Please design the closed right side of a machine cabinet. It fills an opening 480 mm wide and 404 mm high between 70 mm square steel tubes, with its outer face flush with theirs. It is never opened.

Datum: the middle of the opening, x toward the machine's front, y up.
- A bought flush handle needs an opening of 44 × 82 mm at x 200, y −107.
- Three M16 cable glands sit at y −174, at x 20, 75 and 130. Their nuts behind are 22 mm across flats.

Somebody will lean on it: 100 N in the middle may push it in by 4 mm at most. Indoor factory, 0 to 40 °C. We need 120 a year.

The lean allows 1.5 mm with room to spare. By bending alone, in 1.5 mm steel, 100 N in the middle gives 1.6 mm with the edges held fast and 3.4 mm if they can hinge. The same sum gives 5.5 mm for a 1 mm sheet with fast edges, but it no longer holds there: a sheet pushed in by more than its own thickness also stretches, and that keeps it to about 2 to 3 mm. So 1 mm would pass the lean too. I stay with 1.5 mm because it warps and burns through less when it is welded to the tubes.

I take DC01, cut by laser and folded, because it welds straight to the steel tubes and needs no tool of its own. All four edges turn in by 20 mm. They stiffen the sheet and lie along the tubes for welding. The outside measures 479.6 × 403.6 mm, which leaves 0.2 mm on each side to drop it in.

The handle's opening and the three 16.3 mm gland holes are cut in the flat blank. The gland nuts' corners end 12 mm short of the lower bend, so they seat on flat sheet. The panel is powder coated together with the frame.

CAD program (CadQuery, mm):

```python
"""Right panel."""

import math
import cadquery as cq

GLAND_HOLE = 16.3  # for M16

DEPTH = 620
DECK_Z = 647
DECK = 6
FRAME_Z = 97
POST = 70
SHEET = 1.5
FRAME_TOP = DECK_Z - DECK
MIDDLE_Z = (FRAME_Z + FRAME_TOP) / 2
CLEAR_Y = DEPTH - 2 * POST
RETURN = 15
HANDLE_HOLE = (44, 82)
PANEL_TALL = FRAME_TOP - FRAME_Z - 2 * POST
SIDE_HANDLE, GLANDS = (-200, 262), [(-130, 195), (-75, 195), (-20, 195)]


def flange(plane, root, length, t, high):
    """A side bent up to high, with an inner radius of one thickness."""
    bend = 2 * t
    s = math.sqrt(0.5)
    return (
        cq.Workplane(plane, origin=root)
        .moveTo(bend, bend)
        .lineTo(bend, high)
        .lineTo(t, high)
        .lineTo(t, bend)
        .threePointArc((t * s, bend - t * s), (0, t))
        .lineTo(0, 0)
        .threePointArc((bend * s, bend - bend * s), (bend, bend))
        .close()
        .extrude(length / 2, both=True)
    )


def side_panel():
    """About the middle of the opening: x toward the machine's front, y up, +z into the cabinet. The outer face is z = 0."""
    bend = 2 * SHEET
    high = RETURN + 5
    x = CLEAR_Y / 2 - 0.2 - bend
    y = PANEL_TALL / 2 - 0.2 - bend
    east = flange("XZ", (x, 0, 0), 2 * y, SHEET, high)
    north = flange("YZ", (0, y, 0), 2 * x, SHEET, high)
    return (
        cq.Workplane("XY")
        .box(2 * x, 2 * y, SHEET, centered=(True, True, False))
        .union(east)
        .union(east.mirror("YZ"))
        .union(north)
        .union(north.mirror("XZ"))
    )


def make_right_panel():
    handle = (
        cq.Workplane("XY")
        .center(-SIDE_HANDLE[0], SIDE_HANDLE[1] - MIDDLE_Z)
        .rect(*HANDLE_HOLE)
        .extrude(SHEET)
        .edges("|Z")
        .fillet(2)
    )
    glands = (
        cq.Workplane("XY")
        .pushPoints([(-y, z - MIDDLE_Z) for y, z in GLANDS])
        .circle(GLAND_HOLE / 2)
        .extrude(SHEET)
    )
    return side_panel().cut(handle).cut(glands)


result = make_right_panel()
```
